One slide of a knob must move all six lock pins of an autoclave's lid; this ring connects them. Datum: chamber axis; angles anticlockwise from the right, seen from above.

- Six 8 mm rollers, every 60° from 0°, move only along the radius: r = 183 mm locked, 200.3 open.
- The ring turns 24°, its lever 12° to either side of straight ahead; locked is left. It stops itself at both ends.
- The pins must not be able to turn it back.
- Four 16 mm bushes at r = 217.2, at 30°, 150°, 245° and 295°, centre it and carry it in a 6 mm gap under a plate. At the rear this plate bends down, with an inside radius of 6.5 mm, to a face 213 mm behind the axis.
- The lever passes a panel slot, 124 × 8 mm, at r = 213. The knob's socket is 10.6 × 5.6 mm and 21 deep from r = 220, with an M3 screw at r = 234. The hand pushes with 60 N at r = 245.
- When locked, a 6 mm bolt drops in at r = 198, 30°, and a switch at r = 221 is pressed, its tip then 5 mm clockwise of the -12° line.
- A fixed wall stands inside, at r = 172.5.
- Hot, damp; 1,500 a year.

I cut the ring from 5 mm 304 by laser. It is flat, so every slot and arm comes from one cut, and it keeps 1 mm of play in its 6 mm gap. At the rear it can rise only 0.5 mm before its edge meets the plate's bend.

Each roller runs in a straight slot, 8.3 mm wide, that lies square to the radius at its locked end. Turning the ring 24° takes the roller from 183 to 183 / cos 24° = 200.3 mm. At the locked end the slope is nil, so a push along a pin has no lever to turn the ring. The slots' ends are the stops.

The ring reaches from r = 174.5 to 209. That clears the wall inside by 2 mm and leaves 4.4 mm of metal inside the slots and 4.6 outside.

The lever is 22 mm wide and ends in a 10 mm tongue for the knob. At the tongue's root 60 × 25 = 1,500 N·mm gives 18 MPa. A small arm on the right presses the switch. The bolt's hole is 8 mm, so the 6 mm bolt drops in despite the play.

CAD program (CadQuery, mm):

```python
"""Cam ring, drawn with its lever straight ahead: locked, it stands 12° clockwise of this."""

import math
import cadquery as cq

PIN_ANGLES = range(0, 360, 60)
ROLLER_D = 8
CAM_R, CAM_SLOT = 183, ROLLER_D + 0.3
SWING = 12
CAM_RISE = CAM_R * math.tan(math.radians(2 * SWING))
RING_IN = 174.5
RING_OUT = 209
RING_T = 5
LEVER_W, KNOB_R, TONGUE_W, TONGUE_L = 22, 220, 10, 20
KNOB_SCREW = (0, -4.6, 14)  # where its head bears, under the knob: across, up and outward from the lever's middle at KNOB_R
BOLT_R = 198
BOLT_ANGLE = 30
BOLT_D = 6
TRIP_R = 221
TRIP_W = 10

lever = (
    cq.Workplane("XY", origin=(0, -KNOB_R, 0))
    .box(LEVER_W, 30, RING_T, centered=(True, False, False))
)
tongue = (
    cq.Workplane("XY", origin=(0, -KNOB_R - TONGUE_L, 0))
    .box(TONGUE_W, TONGUE_L, RING_T, centered=(True, False, False))
)
trip = (  # trips the lever switch
    cq.Workplane("XY", origin=(TRIP_R - 5, 0, 0))
    .box(22, TRIP_W, RING_T, centered=(True, True, False))
    .edges("|Z")
    .fillet(1)
)

ring = (
    cq.Workplane("XY")
    .circle(RING_OUT)
    .circle(RING_IN)
    .extrude(RING_T)
    .union(lever)
    .union(tongue)
    .union(trip)
)

cam_slot = (
    cq.Workplane("XY", origin=(CAM_R, -CAM_RISE / 2, 0))
    .slot2D(CAM_RISE + CAM_SLOT - 0.2, CAM_SLOT, 90)
    .extrude(RING_T)
)
for angle in PIN_ANGLES:
    ring = ring.cut(cam_slot.rotate((0, 0, 0), (0, 0, 1), angle + SWING))

bolt_hole = (  # takes the bolt, which a serviceman can push up from below
    cq.Workplane("XY")
    .polarArray(BOLT_R, BOLT_ANGLE + SWING, 360, 1)
    .circle(BOLT_D / 2 + 1)
    .extrude(RING_T)
)
screw_hole = (
    cq.Workplane("XY", origin=(0, -KNOB_R - KNOB_SCREW[2], 0))
    .circle(3 / 2)
    .extrude(RING_T)
)

result = ring.cut(bolt_hole).cut(screw_hole)
```
